From the point where its vertical hip axis crosses its fore-and-aft ankle axis, this robot leg (600 a year, indoors) hangs on a cross-shaped servo horn, 16 x 12.4, outer face at z 27.8, under a body at z 33.3. Inside stands the ankle servo, case 22.6 x 12.2, bottom at y -9.8, shaft toward +y, tabs reaching z -10.7 and 21.5 with the upper screw at z 19.3; it arrives from below already joined to the foot, 2.3 mm forward of its place, and its lead leaves upward with a 7.8 x 2.5 plug. The foot's uprights face the leg at y -15.2 and 18.0, the front one 5.3 thick with a 4.4 mm eye on the ankle axis, closed over its outer 3.1; the foot swings 90° each way, the leg carries 25 N downward, and both joints give 0.18 N m.

The leg is a shell round the servo: 15.8 x 28.8 x 39.2 mm in PLA, open below, with a room 12.6 mm wide. It prints hip face down, so the side windows close as arches.

That also lays the front trunnion along the layers. The trunnion is 4 mm thick and 5 mm long. It starts in the air, 28.4 mm above the bed, so it needs a support under it. Half of 25 N, 4 mm from the leg's face, bends it with 50 N mm, or 8 MPa. A rib behind it stiffens the thin front wall and stops short enough to let the servo slide its 2.3 mm.

The 4 mm roof has a pocket 2.6 mm deep in the horn's own outline, so torque passes through the arms and not the screw. The 1.4 mm left below is clamped by the centre screw.

One screw holds the servo's upper tab to a bar at the back. A 3.2 mm hole in the front lets the screwdriver reach it. A notch 10 mm wide in the top passes the plug, and its edges are broken where the lead sways.

CAD program (CadQuery, mm):

```python
"""Leg."""

import cadquery as cq

LEG_TOP = 30.4                  # above the ankle axis
THIN = 1.2                      # two beads
PLAY = 0.2                      # a side, round what is pushed in
SNUG = 0.15                     # a side, round the hip horn
PILOT, CLEAR = 1.6, 2.3         # holes for 2 mm thread-forming screws
BREAK = 0.3
CORNER = 0.5                    # of the horn pocket's short arms; also the pilot hole's spare depth
SCREW_L = 8.0
SERVO_L = 22.6
SERVO_W = 12.2
SERVO_MID = 5.4                 # middle of the case from the shaft
TAB_PITCH = 27.8
TAB_Z = 15.9
TAB_T = 2.5
TAB_HOLES = (SERVO_MID - TAB_PITCH / 2, SERVO_MID + TAB_PITCH / 2)
BOSS_D = 11.8
IDLER_D, IDLER_X = 5.6, 6.0     # the small boss over the gear pin
HUB_D = 6.9
ARM_TIP, ARM_REACH = 4.0, 15.0                  # a long arm tapers to this width at this reach
CROSS_ROOT, CROSS_X, CROSS_Y = HUB_D, 6.2, 8.0  # hip horn: the long arms' width at the middle; its arms as clipped
LEG_W, LEG_FRONT, LEG_BACK, LEG_LOW = 15.8, -14.5, 14.3, -8.8
LEG_CORNER, LEG_EDGE = 0.8, 1.6
LEG_ROOF = 4.0
LEG_SERVO_Y = -9.8              # the ankle servo's bottom
HORN_POCKET = 2.6
SHIELD_Y, SHIELD_W, SHIELD_H, SHIELD_SIDE = -2.8, 18.4, 16.0, 3.0
MARK_Y, MARK_W, MARK_H, MARK_DEPTH = 1.4, 3.4, 2.0, 0.3
DRIVER_HOLE = 3.2               # lets a screwdriver reach the servo's tab screw
TRUNNION_D, TRUNNION_SUNK = 4.0, 1.0    # the ankle's front pivot, and how far its end lies behind the foot's face
TRUNNION_GRIP = 2.1                     # its length in the closed part of the foot's eye
FOOT_SLIDE = TRUNNION_GRIP + PLAY       # foot and servo come up so far forward, then slide back onto the trunnion
FRONT_RIB_W, FRONT_RIB_LOW = 4.2, -7.0  # backs the trunnion
NOTCH_W, NOTCH_Y, NOTCH_Z, NOTCH_EDGE = 10.0, 9.6, 22.5, 0.8    # passes the ankle lead and its plug
TAB_BOSS_D, TAB_BOSS_H = 5.6, 1.2       # covers the tab screw's tip
FRONT_T = 5.3
END_PLAY = 0.7                  # in front of the leg: takes the scatter of leg, servo, horn and foot
BODY_W = 66.0


def across(y):
    """A plane square to y, seen from the front: its x is x, its y is z, and it extrudes toward -y."""
    return cq.Workplane("XZ", origin=(0, y, 0))


room_w, room_top = SERVO_W + 2 * PLAY, LEG_TOP - LEG_ROOF
room_front, room_back = LEG_FRONT + THIN, LEG_BACK - THIN
tab_back = LEG_SERVO_Y + TAB_Z + TAB_T
leg = (
    cq.Workplane(origin=(0, (LEG_FRONT + LEG_BACK) / 2, LEG_LOW))
    .box(LEG_W, LEG_BACK - LEG_FRONT, LEG_TOP - LEG_LOW, centered=(True, True, False))
    .edges(">Z").fillet(LEG_EDGE)
    .edges("|Z").fillet(LEG_CORNER)
)

# Servo room, open below, with a way for the lead each side of the front rib
leg = leg.cut(
    cq.Workplane(origin=(0, room_front, LEG_LOW))
    .box(room_w, room_back - room_front, room_top - LEG_LOW, centered=(True, False, False))
)
leg = leg.newObject(leg.faces("<Z").val().innerWires()[0].Edges()).chamfer(BREAK)
rib = LEG_SERVO_Y - FOOT_SLIDE - PLAY
leg = leg.union(
    cq.Workplane("YZ")
    .polyline([
        (room_front, FRONT_RIB_LOW),
        (rib, FRONT_RIB_LOW + 2 * (rib - room_front)),
        (rib, room_top),
        (room_front, room_top),
    ])
    .close()
    .extrude(FRONT_RIB_W / 2, both=True)
)
boss_r = BOSS_D / 2 + PLAY
idler_d = IDLER_D + 2 * PLAY
leg = leg.cut(
    across(LEG_BACK)
    .moveTo(-boss_r, LEG_LOW)
    .lineTo(-boss_r, 0)
    .threePointArc((0, boss_r), (boss_r, 0))
    .lineTo(boss_r, LEG_LOW)
    .close()
    .extrude(THIN + BREAK)
).cut(
    across(LEG_BACK)
    .center(0, IDLER_X / 2)
    .slot2D(IDLER_X + idler_d, idler_d, 90)
    .extrude(THIN + BREAK)
)

# Notch for the lead, with every edge that the lead can touch broken
leg = leg.cut(
    cq.Workplane(origin=(0, NOTCH_Y, NOTCH_Z))
    .box(NOTCH_W, LEG_BACK, LEG_TOP, centered=(True, False, False))
)
leg = leg.edges("|X").filter(lambda e: abs(e.Center().y - NOTCH_Y) < PLAY).chamfer(NOTCH_EDGE)
leg = leg.cut(
    across(NOTCH_Y)
    .polyline([
        (-NOTCH_W / 2 - NOTCH_EDGE, LEG_TOP),
        (-NOTCH_W / 2, LEG_TOP - NOTCH_EDGE),
        (NOTCH_W / 2, LEG_TOP - NOTCH_EDGE),
        (NOTCH_W / 2 + NOTCH_EDGE, LEG_TOP),
    ])
    .close()
    .extrude(NOTCH_Y - LEG_BACK)
)

# Bar and boss for the tab screw
bar_low = SERVO_MID + SERVO_L / 2 + PLAY
leg = leg.union(
    cq.Workplane(origin=(0, tab_back, bar_low))
    .box(room_w, room_back - tab_back, NOTCH_Z - bar_low, centered=(True, False, False))
)
tab_boss = cq.Solid.makeCone(
    TAB_BOSS_D / 2, TAB_BOSS_D / 2 - TAB_BOSS_H, TAB_BOSS_H,
    pnt=cq.Vector(0, LEG_BACK, TAB_HOLES[1]), dir=cq.Vector(0, 1, 0),
)
leg = leg.union(cq.Workplane(obj=tab_boss))
leg = (
    leg.copyWorkplane(across(tab_back))
    .pushPoints([(0, TAB_HOLES[1])])
    .cskHole(PILOT, PILOT + 2 * BREAK, 90, SCREW_L - TAB_T + CORNER)
)

# Screwdriver hole and trunnion
leg = (
    leg.copyWorkplane(across(LEG_FRONT))
    .pushPoints([(0, TAB_HOLES[1])])
    .hole(DRIVER_HOLE, LEG_SERVO_Y - LEG_FRONT)
)
leg = leg.union(
    across(LEG_FRONT)
    .circle(TRUNNION_D / 2)
    .extrude(END_PLAY + FRONT_T - TRUNNION_SUNK)
    .faces("<Y").edges().chamfer(BREAK)
)

# Shield windows, and the shallow mark above each
shield = (
    cq.Workplane("YZ")
    .moveTo(SHIELD_Y - SHIELD_W / 2, room_top - SHIELD_SIDE)
    .ellipseArc(SHIELD_W / 2, SHIELD_H - SHIELD_SIDE, 180, 360)
    .lineTo(SHIELD_Y + SHIELD_W / 2, room_top)
    .lineTo(SHIELD_Y - SHIELD_W / 2, room_top)
    .close()
    .extrude(LEG_W, both=True)
)
leg = leg.cut(shield.cut(cq.Workplane().box(room_w, BODY_W, BODY_W)))
leg = leg.cut(
    cq.Workplane(origin=(0, MARK_Y, room_top))
    .pushPoints([(-LEG_W / 2, 0), (LEG_W / 2, 0)])
    .box(2 * MARK_DEPTH, MARK_W, MARK_H, centered=(True, True, False))
)

# Roof: horn pocket and screw hole
root = CROSS_ROOT / 2 + SNUG
end = (CROSS_ROOT - (CROSS_ROOT - ARM_TIP) * CROSS_Y / ARM_REACH) / 2 + SNUG
reach = CROSS_Y + SNUG
long_arms = (
    cq.Workplane(origin=(0, 0, LEG_TOP))
    .polyline([(root, 0), (end, reach), (-end, reach), (-root, 0), (-end, -reach), (end, -reach)])
    .close()
    .extrude(-HORN_POCKET)
)
short_arms = (
    cq.Workplane(origin=(0, 0, LEG_TOP))
    .rect(2 * (CROSS_X + SNUG), ARM_TIP + 2 * SNUG)
    .extrude(-HORN_POCKET)
    .edges("|Z").fillet(CORNER)
)
leg = leg.cut(long_arms.union(short_arms))
leg = leg.cut(cq.Workplane(origin=(0, 0, LEG_TOP)).circle(CLEAR / 2).extrude(-LEG_ROOF))

result = leg
```
